One plate of a gripping arm, which ties cylinder, feed motor and torque tube together. Origin: arm pivot; first number outward, second up, in mm.

- Torque tube, 101.6 mm, welded in at (108, -42).
- Cylinder pin, 35 mm, at (67.7, 86.7), shared with a second lug. This plate's half is 48 kN. The pin's keeper bolt, M12, is at (115.5, 35.5).
- The 90 mm barrel starts 94 mm from the pin. Its axis runs 29 mm in front of the plate's face, so it cuts into the plate's plane. Seen from the arm it swings from 120 to 189°, anticlockwise from outward.
- Roller centre (-50, -270), its axis leaning 17° inward at the top. The motor plate, 20 mm thick, is welded on square to that axis, its underside 122 mm up it.
- The same piece should serve both arms: 300 a year.

A flat plate can be turned over, so one part serves left and right. It is 15 mm S355, laser-cut; the pin hole is bored in line with its partner after welding.

Round the 35 mm pin the outline has a radius of 40 mm. The net section is (80 - 35) × 15 = 675 mm², so 48 kN gives 71 MPa; the pressure in the hole is 91 MPa. From there the edge runs over the keeper's thread and round the tube, where 11 mm of plate stay outside the 102 mm hole for the weld.

The barrel would hit a straight upper edge when the arm shuts. I hollow that edge to a radius of 150 mm, which clears it by about 6 mm.

The foot is cut at 17° and reaches 2 mm past the motor plate's underside. That ledge takes no more than a 2 mm sealing run, so the fillet that carries the motor goes along the motor plate's upper side, where the cheek runs on. A 50 mm hole saves 0.2 kg. It sits in the deep part, away from the loaded upper edge.

CAD program (OpenSCAD, mm):

```openscad
// Front cheek.

$fn = 360;

SLIP = 0.4;  // tube or boss in a cut hole, to be welded
TUBE = [108, -42];
TUBE_D = 101.6;
COLLAR_R = 62;
LUG_T = 15;
LEVER_PIN_D = 35;
RAM_LEVER = 110;
RAM_ANGLE = 52;
FLAG_L = 70;
RAM_FLAG = -47;
ROLLER = [-50, -270];
ROLLER_TILT = 17;
MOTOR_PLATE_Z = 122;

function polar(r, angle, about = [0, 0]) = about + r * [cos(angle), sin(angle)];

// A point of a sketch that is turned by angle and has its origin at about.
function turned_by(point, angle, about = [0, 0]) =
    polar(point[1], angle + 90, polar(point[0], angle, about));

function disc(centre, r) = [centre[0], centre[1], r];

// The direction from a disc's centre to its end of a belt's run from disc a to disc b.
function tangent(a, b) =
    let (way = [b[0] - a[0], b[1] - a[1]])
    atan2(way[1], way[0]) + asin((a[2] - b[2]) / norm(way)) - 90;

// The belt's arc on disc d: anticlockwise, or clockwise if the radius is negative.
function arc(d, from, to) =
    let (
        sweep = d[2] > 0 ? (to - from + 720) % 360 : -((from - to + 720) % 360),
        steps = max(1, ceil(abs(sweep) / 360 * $fn))
    )
    [for (i = [0:steps]) polar(d[2], from + sweep * i / steps, [d[0], d[1]])];

// The face inside a belt that is laid anticlockwise round discs [x, y, r];
// it passes inside a disc of negative radius.
module belt(discs) {
    n = len(discs);
    runs = [for (i = [0:n - 1]) tangent(discs[i], discs[(i + 1) % n])];
    polygon([
        for (i = [0:n - 1])
            each arc(discs[i], runs[(i + n - 1) % n], runs[i])
    ]);
}

module hole(point, d) {
    translate(point) circle(d = d);
}

RAM_PIN = polar(RAM_LEVER, RAM_ANGLE);
RAM_KEEPER = polar(FLAG_L, RAM_FLAG, RAM_PIN);
COLLAR_DISC = disc(TUBE, COLLAR_R);
CHEEK_FOOT = [
    for (f = [[-84, 12], [165, -30]])
        disc(turned_by([f[0], MOTOR_PLATE_Z - 2 + f[1]], ROLLER_TILT, ROLLER), f[1])
];
CHEEK_HOLE = turned_by([85, 190], ROLLER_TILT, ROLLER);  // where the cheek is deep, so that its loaded upper edge stays whole

hollow = [-129, 131, -150];  // for the cylinder's base, when the arms are shut

linear_extrude(height = LUG_T)
    difference() {
        belt(concat(CHEEK_FOOT, [COLLAR_DISC, disc(RAM_KEEPER, 25), disc(RAM_PIN, 40), hollow]));
        hole(TUBE, TUBE_D + SLIP);
        hole(RAM_PIN, LEVER_PIN_D);
        hole(RAM_KEEPER, 12);
        hole(CHEEK_HOLE, 50);
    }
```
